This board closes the top of a cam box, carries a seated wooden figure on his bench, and guides the rods that move him. Measured from its centre, two 8 mm walls, 75 mm deep, stand below at 49 mm left and right, each with 3 mm pegs 25 mm front and back. Two bench supports stand above at 37 mm left and right, with 3 mm pegs 5.5 and 29.5 mm behind centre. Walls and supports hold 7.5 mm of every 12 mm peg.

Seen from the front, three 3 mm rods slide up and down by 5 to 8 mm: 22.5 mm left and 6.5 behind, 9.5 left and 6.5 behind, and 30.5 right and 3 behind. A 6 mm rod, 25 mm behind on the centre line, slides 8 mm and leans half a degree. Rooms vary from heated to damp; 3,000 a year.

Flush with the outer faces of the walls, the deck measures 106 × 75 mm. It is 8 mm pine, sawn from planed board with the grain along the length, so that the spacing of the walls stays steady in damp.

Each peg leaves 4.5 mm for the deck. Holes come from both faces, and 4.5 + 4.5 is more than the board's 8 mm, so they could not share a position. They don't: the rows lie 12 mm apart sideways.

The glued holes are 3.1 mm. The thin rods run in 3.4 mm and the thick one in 6.5. Over 8 mm of depth, that 0.5 mm of clearance allows a lean of about 3.5°, well over the half degree needed. Lead-ins of 0.3 mm help pegs and rods to enter. All the holes are square to the board, so a drilling jig makes them.

CAD program (OpenSCAD, mm):

```openscad
// Deck.

$fn = 48;

BOARD = 8;
PIN_GLUE = 3.1;  // drill for a glued pin
PIN_RUN = 3.4;  // drill for a running pin
SHAFT_RUN = 6.5;
EDGE = 0.5;  // tumbled edges
LEAD = 0.3;  // lead-in on pins and holes
PEG_IN_BOARD = 4.5;
BOX_W = 106;
BOX_D = 75;
WALL_X = (BOX_W - BOARD) / 2;
WALL_PEG_Y = 25;
SEAT_W = 82;
SEAT_D = 40;
SUPPORT_X = (SEAT_W - BOARD) / 2;
SUPPORT_PEG_Y = 12;
BENCH_Y = (BOX_D - SEAT_D) / 2;
ROD_Y = 6.5;
FOOT_ROD_X = -22.5;
HAND_ROD_X = -9.5;
CAGE_X = 30.5;
CAGE_ROD_Y = 3;
HEAD_ROD_Y = 25;
UP = 1;
DOWN = -1;
EPS = 0.01;

// Ball with a point at each pole, so that it reaches its full height.
module ball(r) {
    rotate_extrude($fn = 24)
        intersection() {
            circle(r, $fn = 24);
            translate([0, -r]) square([r, 2 * r]);
        }
}

// Board standing on z = 0, with all its edges rounded.
module board(w, d, h) {
    hull()
        for (x = [-1, 1], y = [-1, 1], z = [EDGE, h - EDGE])
            translate([x * (w / 2 - EDGE), y * (d / 2 - EDGE), z])
                ball(EDGE);
}

// Holes with a lead-in, drilled one way from points on a flat face; through, if they have no depth.
module socket(points, way, d = PIN_GLUE, depth = BOARD + EPS) {
    for (p = points)
        translate(p)
            rotate([way == UP ? 0 : 180, 0, 0])
                rotate_extrude()
                    polygon([
                        [0, -EPS],
                        [d / 2 + LEAD + EPS, -EPS],
                        [d / 2, LEAD],
                        [d / 2, depth],
                        [0, depth]
                    ]);
}

function pegs_at(x, y, z, middle = 0) =
    [for (sx = [-1, 1], sy = [-1, 1]) [sx * x, middle + sy * y, z]];

ROD_HOLES = [[FOOT_ROD_X, ROD_Y], [HAND_ROD_X, ROD_Y], [CAGE_X, CAGE_ROD_Y]];

difference() {
    board(BOX_W, BOX_D, BOARD);
    socket(pegs_at(WALL_X, WALL_PEG_Y, 0), UP, depth = PEG_IN_BOARD);
    socket(pegs_at(SUPPORT_X, SUPPORT_PEG_Y, BOARD, BENCH_Y), DOWN, depth = PEG_IN_BOARD);
    socket([for (p = ROD_HOLES) [p[0], p[1], BOARD]], DOWN, PIN_RUN);
    socket([[0, HEAD_ROD_Y, BOARD]], DOWN, SHAFT_RUN);
}
```
